- Two of these end the swing of a disk drive's arm, one at each end: 4,000,000 a year.
- Datum: axis of a fixed steel pin, 2.5 mm diameter, with z = 0 on the plate from which it rises. A second plate lies at z 10.
- The arm's fork, 2 thick, strikes from the side at z 4 to 6. It should come to rest with its flank 2.2 to 2.4 from the pin's axis.
- Worst hit, if the motor runs away on the full supply voltage: about 0.03 J.
- The part must stay on its pin without help.
- Sealed air at up to about 85 °C beside recording heads: no dust, and very little vapour.

A bare pin would jar the heads, so the sleeve is rubber. FKM stands the heat and gives off little vapour.

The bore is 2.2, so it is stretched by 0.3 over the pin and grips without glue. The outside is 4.5 as cut. Stretching swells it to about 4.65, which puts the fork's flank 2.33 from the axis, inside the asked range.

About 1.08 of rubber then lies between fork and pin. Even if all of it could be used, 0.03 J means a mean force of 28 N. The real peak is higher, so hardness and life under runaway hits are to be tested.

The length of 8.5 covers the fork's height with 2.5 to spare above it and stays 1.5 short of the upper plate. A plain tube needs no mould: it is extruded, cured, cut to length with a knife and washed. A saw would tear the rubber and leave crumbs to come loose beside the heads.

The model, in CadQuery:

```python
"""Stop sleeve."""

import cadquery as cq

STOP_D = 4.5
SLEEVE_BORE = 2.2
SLEEVE_L = 8.5

result = (
    cq.Workplane("XY")
    .circle(STOP_D / 2)
    .circle(SLEEVE_BORE / 2)
    .extrude(SLEEVE_L)
)
```
